- Covers a motor's brake and carries the encoder behind it. z from the motor's mounting face, on the shaft axis; y toward the cables.
- Rear bracket: 42 mm square, ends at z 51.5 with a ring 37.46 across, 1.5 high.
- Brake: 35 across up to z 75.4; its screw heads, within 33.7 across, up to z 77.9; its hub, 13 across, ends at z 79.3. The shaft, 5 across there, runs on through to the encoder.
- Two M3 × 85 screws at ±(15.5, 15.5) clamp the motor, heads bearing at z 79. Two M3 from the front end here at (∓15.5, ±15.5), reaching z 58.3.
- Encoder on z 83: 12.88 pilot; M2 on a 26.6 circle at −24°, 98°, 196°; cap screws M2.5 at (∓16.2, ±16.2).
- Brake lead on y 21: 6.7 across at z 60, M2.5 screws at x ±9.5, reaching y 17. Its wires are led out as the housing goes on.
- Load: 150 N down at z 76.5.
- 5,000 a year.

The long screws clamp the whole motor through this piece and a hand may lean on it, so it is metal: die-cast A380, milled at the mouth, the back and the top.

Behind the seat for the bracket's ring, the room for the brake is about 37 mm across, which leaves about 2.5 mm of wall at the sides. Beyond the brake plate it narrows to a well with its floor at z 80, just past the hub. That leaves 3 mm for the encoder's threads and its 13 mm centring bore.

Two opposite corners have channels for the long screws and are notched from behind, so the heads sit at z 79, below the back face, on 2.5 mm of metal. The other two corners stay solid and take the front screws' threads, 7.6 mm deep, and the cap's.

The brake's wires stick out while the housing slides on, so a 4 mm groove runs from the mouth to the cable hole and passes over them.

The part in build123d (millimetres):

```python
"""Brake housing."""

from functools import cache
from math import cos, radians, sin, sqrt, tan
from build123d import *

STOCK = 0.5  # left on castings for the cutter
DRAFT, SHELL_DRAFT, CORE_DRAFT, DEEP_DRAFT = 1, 0.6, 3, 2  # in the brake's room and the wire groove, outside, in the well and the bore (doubled), in the channels and notches
CAST_FILLET = 1
LEAD_IN = 0.3  # chamfer at the mouths of the bored seats
PITCH = {2: 0.4, 2.5: 0.45, 3: 0.5, 4: 0.7}
CLEAR = {2: 2.3, 2.5: 2.8, 3: 3.4, 6: 6.6}
DRILL_POINT = 140
MOTOR = 42
MOTOR_CHAMFER = 4
TIE_SQUARE = 31
BRACKET_REAR = 51.5
HOUSING_REAR = 83
TIE_THREAD = 7.6
LEAD_WAY = 4
LEAD_WAY_FLOOR = 19.6
REGISTER_D, REGISTER_HEIGHT = 37.5, 1.5
HOUSING_ROOM_R, HOUSING_STEP, HOUSING_WELL_R, HOUSING_FLOOR, HOUSING_BORE, CHANNEL_WIDTH = 18.5, 76.5, 17.5, 80, 13, 6
NOTCH_R, NOTCH_FLOOR = 3.3, 79
CARRIER_SCREW_R, CARRIER_SCREW_ANGLES = 13.3, (-24, 98, 196)
CAP_SCREWS = [(-16.2, 16.2), (16.2, -16.2)]
CAP_THREAD = 4.7
BRAKE_OUTLET_Z = 60
OUTLET_SCREW_X = 9.5
OUTLET_HOLE_DEPTH = 4.5
OUTLET_THREAD = 5
THIN_CABLE = 5.5
BUSH_LINING = 0.6
THIN_HOLE = THIN_CABLE + 2 * BUSH_LINING


def polar(r, angle, about=(0, 0)):
    return about[0] + r * cos(radians(angle)), about[1] + r * sin(radians(angle))


def square_of(side):
    return [(x * side / 2, y * side / 2) for x, y in ((1, 1), (-1, -1), (-1, 1), (1, -1))]


def lean(height, angle):
    return height * tan(radians(angle))


def drill_depth(d, thread):
    return thread + 1.5 * PITCH[d] + 0.05


TIES = square_of(TIE_SQUARE)
NOTCHED, COVERED = TIES[:2], TIES[2:]
CARRIER_SCREWS = [polar(CARRIER_SCREW_R, a) for a in CARRIER_SCREW_ANGLES]
OUTLET_SCREWS = (-OUTLET_SCREW_X, OUTLET_SCREW_X)


def level(z):
    return Plane.XY.offset(z)


def on_top(z, points=((0, 0),)):
    """Places on a face that looks toward +z."""
    return Locations(*[(x, y, z) for x, y in points])


def from_below(z, points=((0, 0),)):
    """Places on a face that looks toward -z."""
    return Locations(*[Plane((x, y, z), x_dir=(1, 0, 0), z_dir=(0, 0, -1)) for x, y in points])


def on_motor_top(z, xs=(0,)):
    """Places on the side of the motor that carries the outlets."""
    return Locations(*[Plane((x, MOTOR / 2, z), x_dir=(1, 0, 0), z_dir=(0, 1, 0)) for x in xs])


def section(points, radius=0, corners=()):
    """Half section (r, z) of a round piece or cut, with the listed corners rounded."""
    face = Face(Wire.make_polygon([(r, 0, z) for r, z in points]))
    picked = [v for v in face.vertices() if any((Vector(v) - Vector(points[k][0], 0, points[k][1])).length < 1e-6 for k in corners)]
    return face.fillet_2d(radius, picked) if picked else face


class Turned(BasePartObject):
    """A half section (r, z) turned about the local z axis."""

    def __init__(self, points, radius=0, corners=(), mode=Mode.ADD):
        super().__init__(Solid.revolve(section(points, radius, corners), 360, Axis.Z), mode=mode)


class Tapped(Turned):
    """A blind metric thread at its major diameter, with the rest of its tap hole."""

    def __init__(self, d, thread):
        core, depth = (d - PITCH[d]) / 2, drill_depth(d, thread)
        super().__init__([(0, 0), (d / 2, 0), (d / 2, -thread), (core, -thread), (core, -depth), (0, -depth - lean(core, 90 - DRILL_POINT / 2))], mode=Mode.SUBTRACT)


class Seat(Turned):
    """A flat-bottomed bore with a lead-in at its mouth."""

    def __init__(self, d, depth):
        super().__init__([(0, 0), (d / 2 + LEAD_IN, 0), (d / 2, -LEAD_IN), (d / 2, -depth), (0, -depth)], mode=Mode.SUBTRACT)


class Cored(Turned):
    """A hole as a core pin leaves it: d at the mouth, narrower further in."""

    def __init__(self, d, depth, draft=CORE_DRAFT, radius=0):
        super().__init__([(0, 0), (d / 2, 0), (d / 2 - lean(depth, draft), -depth), (0, -depth)], radius, (2,) if radius else (), Mode.SUBTRACT)


def motor_outline(z, top=0):
    """The motor's chamfered square; top is stock on the side of the outlets."""
    a, b = MOTOR / 2, MOTOR / 2 - MOTOR_CHAMFER
    with BuildSketch(level(z)) as outline:
        Polygon((a, -b), (a, b), (b - top, a + top), (top - b, a + top), (-a, b), (-a, -b), (-b, -a), (b, -a), align=None)
    return outline.sketch


def corner_notches(z, screws, radius):
    """Squares that open the motor's corners, rounded about the screws in them."""
    with BuildSketch(level(z)) as notches:
        with Locations(*[(x + (MOTOR / 2 - radius) * x / abs(x), y + (MOTOR / 2 - radius) * y / abs(y)) for x, y in screws]):
            RectangleRounded(MOTOR, MOTOR, radius)
    return notches.sketch


@cache
def brake_housing_casting():
    mouth, back = BRACKET_REAR - STOCK, HOUSING_REAR + STOCK
    with BuildPart() as part:
        extrude(motor_outline(mouth, STOCK + 0.1), back - mouth, taper=SHELL_DRAFT)
        # room for the brake, with channels in two corners for the long screws
        with BuildSketch(level(mouth)):
            SlotCenterToCenter(TIE_SQUARE * sqrt(2), CHANNEL_WIDTH, rotation=45)
        extrude(amount=HOUSING_STEP - mouth, taper=DEEP_DRAFT, mode=Mode.SUBTRACT)
        # groove for the coil's wires, from the mouth to the cable hole
        with BuildSketch(level(mouth)):
            RectangleRounded(LEAD_WAY, 2 * LEAD_WAY_FLOOR, CAST_FILLET)
            split(bisect_by=Plane.XZ, keep=Keep.BOTTOM)
        extrude(amount=BRAKE_OUTLET_Z + THIN_HOLE / 2 - mouth, taper=DRAFT, mode=Mode.SUBTRACT)
        with from_below(mouth):
            Cored(2 * HOUSING_ROOM_R, HOUSING_STEP - mouth, DRAFT)
        with from_below(HOUSING_STEP):
            Cored(2 * HOUSING_WELL_R, HOUSING_FLOOR - HOUSING_STEP, 2 * CORE_DRAFT, CAST_FILLET)
        with from_below(HOUSING_FLOOR):
            Cored(HOUSING_BORE - STOCK, back - HOUSING_FLOOR, 2 * CORE_DRAFT)
        extrude(corner_notches(back, NOTCHED, NOTCH_R), NOTCH_FLOOR - back, taper=DEEP_DRAFT, mode=Mode.SUBTRACT)
    return part.part


with BuildPart() as part:
    add(brake_housing_casting())
    split(bisect_by=level(BRACKET_REAR))
    split(bisect_by=level(HOUSING_REAR), keep=Keep.BOTTOM)
    with from_below(BRACKET_REAR):
        Seat(REGISTER_D, REGISTER_HEIGHT + STOCK)
    with on_top(HOUSING_REAR):
        Seat(HOUSING_BORE, HOUSING_REAR - HOUSING_FLOOR)
    with on_top(HOUSING_REAR, NOTCHED):
        Hole(CLEAR[3] / 2, HOUSING_REAR - HOUSING_STEP)
    with from_below(BRACKET_REAR, COVERED):
        Tapped(3, TIE_THREAD)
    with on_top(HOUSING_REAR, CARRIER_SCREWS):
        Hole(2 / 2, HOUSING_REAR - HOUSING_STEP)
    with on_top(HOUSING_REAR, CAP_SCREWS):
        Tapped(2.5, CAP_THREAD)
    # seat, cable hole and screws of the brake's outlet
    split(bisect_by=Plane.XZ.offset(-MOTOR / 2))
    with on_motor_top(BRAKE_OUTLET_Z):
        Hole(THIN_HOLE / 2, OUTLET_HOLE_DEPTH)
    with on_motor_top(BRAKE_OUTLET_Z, OUTLET_SCREWS):
        Hole(2.5 / 2, OUTLET_THREAD + 2)

result = part.part
```
